This piece joins a toy robot's arm to its trunk. It turns in the trunk for the arm's swing, and the arm's ball lifts on it.

Datum: the shoulder's centre; s runs along the swing axis toward the trunk.
- Ball, 20 mm across: a 2 mm spring pin crosses the centre, held in bosses 4.0 mm apart. The ball's slot is 4.0 mm wide along the pin, and gives a stem 4.46 mm high room for a lift of −8° to 52°, counted from the arm square to the swing axis.
- Trunk collar: floor at s = 11.1, then a 6.2 mm bore. Around the axis, 10.6 mm is free between ball and floor.
- A 6 × 1.5 O-ring sits on a collar face at s = 13.3. A cam must squeeze it from s = 14.5. The cam has a 4.1 mm square pocket, 1.8 mm deep, and a 2 mm thread-forming screw that reaches s = 11.4. Its lug meets stops on the collar at both ends of the swing.
- The lift must hold 7 mN m by friction on the pin.
- Loads: 90 N pull along the arm, which can hang square to both the swing axis and the pin; 0.34 N m about the swing axis. A fixed ring on the trunk side lies 0.2 mm from the ball.
- 100,000 a year, indoors.

Acetal slides well in the ABS collar and grips a steel pin without galling, so one moulding can be shaft and brake. The eye is 7 mm round and 3.8 mm wide, with a 1.96 mm hole. The spring pin is larger when free and keeps pressing outward, which gives the lift its friction.

A stem of 3.8 × 4.4 mm leads to a 9 mm flange, 1 mm thick, which bears on the collar's floor. A 6 mm journal follows, then a 4 mm square that ends at s = 16.3. The cam's pocket bottoms on that end, so its face stops at 14.5 and the O-ring is always squeezed from 1.5 to 1.2 mm.

A pull square to the axis would bend the stem to 90 × 10.1 / 12.3 = 74 MPa, too much for acetal alone. The ball then leans on the fixed ring; this needs testing. The twist gives 26 MPa in the square. The mould parts lengthwise, and a slide forms the 1.6 mm pilot hole, 5.8 mm deep.

The model, in build123d:

```python
"""Shoulder peg. Origin at the shoulder's centre; s runs along -X, and the pin lies along Y."""

import math
from build123d import *

SEAM = 0.2  # the journal ends so far short of the cam's face
GRIP = 0.04  # the arms' spring pins are drawn so much larger than their holes; free, they are 0.3 larger
SCREW = 2.0
PILOT = 0.8  # pilot hole, as a share of the screw
REACH = 70  # the pilot hole's cutter is this long, and runs out past the peg's end
PEG_D, PEG_FLANGE, PEG_SQUARE, PEG_S = 6, 9, 4, (10.1, 11.1, 14.5, 16.3)
PIN_D = 2
EYE_R = 3.5
EYE_W = 3.8
PEG_STEM = 4.4
X = Vector(1, 0, 0)
Y = Vector(0, 1, 0)


def slope(degrees):
    return math.tan(math.radians(degrees))


def block(x, y, z):
    """A box between the given (low, high) pairs."""
    (x0, x1), (y0, y1), (z0, z1) = sorted(x), sorted(y), sorted(z)
    return Solid.make_box(x1 - x0, y1 - y0, z1 - z0, Plane((x0, y0, z0)))


def rod(at, way, diameter, length, draft=0.0):
    """A round pin, boss or hole that starts at a point with that diameter, and widens along way by its draft."""
    plane = Plane(at, z_dir=way)
    if draft:
        return Solid.make_cone(diameter / 2, diameter / 2 + length * slope(draft), length, plane)
    return Solid.make_cylinder(diameter / 2, length, plane)


def turned(profile):
    """A (radius, height) polygon turned about z."""
    return Solid.revolve(Face(Wire.make_polygon([(r, 0, h) for r, h in profile])), 360, Axis.Z)


def peg_pilot():
    return rod((-PEG_S[3] + 5.8, 0, 0), -X, PILOT * SCREW, REACH)


flange, floor, boss, end = PEG_S
with BuildPart() as peg:
    add(rod((0, -EYE_W / 2, 0), Y, 2 * EYE_R, EYE_W))
    add(block((0, -flange - 0.5), (-EYE_W / 2, EYE_W / 2), (-PEG_STEM / 2, PEG_STEM / 2)))
    add(Rot(0, -90, 0) * turned([(0, flange - 0.05), (PEG_FLANGE / 2, flange + 0.05), (PEG_FLANGE / 2, floor - 0.06), (PEG_D / 2, floor),
                                 (PEG_D / 2, boss - 0.6), (PEG_D / 2 - 0.3, boss - 0.3), (0, boss - SEAM)]))
    add(block((-boss + 0.5, -end), (-PEG_SQUARE / 2, PEG_SQUARE / 2), (-PEG_SQUARE / 2, PEG_SQUARE / 2)))
    add([rod((0, -5, 0), Y, PIN_D - GRIP, 10), peg_pilot()], mode=Mode.SUBTRACT)

result = peg.part
```
